Each end of an oval muffler shell needs a closure that also holds a 76.1 mm gas tube on the centre line. The shell's inside measures 251.6 x 150.0 mm, with arcs of 63.8 mm radius at the sides and 241 mm at top and bottom, and its edge is the datum; the closure is welded to that edge all round from outside, and to the tube, and may stand up to 10 mm beyond the edge. Gas at 0.5 bar pushes on it, salt spray reaches the outside, and 6,000 are needed a year, the same at both ends.

At 6,000 a year one press tool pays, so the cap is drawn from 1.2 mm 304 sheet, then pierced and trimmed.

It is an oval pan 15 mm deep, with 0.15 mm of clearance all round in the shell. Of that depth 9 mm lies inside, which guides the cap square, and 6 mm stands out. The corner's outside radius takes 4 mm of the 6, and the other 2 mm is straight rim for the fillet weld. Inside, the radius is 2.8 mm, over twice the sheet's thickness, so the draw doesn't tear it.

The port is 76.5 mm, which gives the tube 0.2 mm a side. A ring drawn 3.5 mm high round it stiffens the pierced edge.

The flat face is the weak place. A long clamped strip 150 mm wide would see 390 MPa at 0.5 bar, so a pressure test must show whether the face dishes for good.

The model, in CadQuery:

```python
"""End cap. z = 0 is the outside of its flat face, and +z points out of the muffler; the shell's edge is at z = -6."""

from math import acos, atan2, cos, degrees, radians, sin
import cadquery as cq

WIDTH = 254
HEIGHT = 152.4
SIDE_R = 65
SHEET = 1.2
AXIS_Z = HEIGHT / 2
SIDE_X = WIDTH / 2 - SIDE_R
CROWN_R = (SIDE_X**2 + AXIS_Z**2 - SIDE_R**2) / (2 * (AXIS_Z - SIDE_R))
CROWN_ANGLE = degrees(atan2(SIDE_X, CROWN_R - AXIS_Z))  # where the crown runs into the side
CAP_DEPTH = 15
DRAW_R = 4
PAN_INSET = SHEET + 0.15  # the cap slides into the shell
COLLAR_H, COLLAR_R = 3.5, 3.5
PIPE_D = 76.1
PORT_D = PIPE_D + 0.4


def polar(r, angle):
    return r * cos(radians(angle)), r * sin(radians(angle))


def oval(plane, inset=0):
    """The body's section: two crown arcs and two side arcs."""
    a, b = WIDTH / 2 - inset, HEIGHT / 2 - inset
    x, y = polar(CROWN_R - inset, 90 - CROWN_ANGLE)
    y -= CROWN_R - HEIGHT / 2
    return (
        plane.moveTo(-x, y)
        .threePointArc((0, b), (x, y))
        .threePointArc((a, 0), (x, -y))
        .threePointArc((0, -b), (-x, -y))
        .threePointArc((-a, 0), (-x, y))
        .close()
    )


def dish(depth, inset):
    """A face of a drawn oval pan as a solid: the outside at inset 0, the inside at inset SHEET."""
    pan = (
        oval(cq.Workplane("XY", origin=(0, 0, -inset)), PAN_INSET + inset)
        .extrude(-(depth - inset))
        .faces(">Z")
        .edges()
        .fillet(DRAW_R - inset)
    )

    turn = acos(1 - COLLAR_H / (2 * COLLAR_R))
    top_r = PORT_D / 2 + 0.3
    over_r = COLLAR_R + SHEET / 2 - inset
    out_r = COLLAR_R - SHEET / 2 + inset
    over_x = top_r + over_r * sin(turn)
    over_z = COLLAR_H - inset - over_r * (1 - cos(turn))
    collar = (
        cq.Workplane("XZ")
        .moveTo(0, -inset)
        .lineTo(0, COLLAR_H - inset)
        .lineTo(top_r, COLLAR_H - inset)
        .tangentArcPoint((over_x, over_z), relative=False)
        .tangentArcPoint((over_x + out_r * sin(turn), -inset), relative=False)
        .close()
        .revolve(360, (0, 0), (0, 1))
    )
    return pan.union(collar)


port = cq.Workplane("XY").circle(PORT_D / 2).extrude(2 * CAP_DEPTH, both=True)
cap = dish(CAP_DEPTH, 0).cut(dish(CAP_DEPTH, SHEET)).cut(port)

result = cap
```
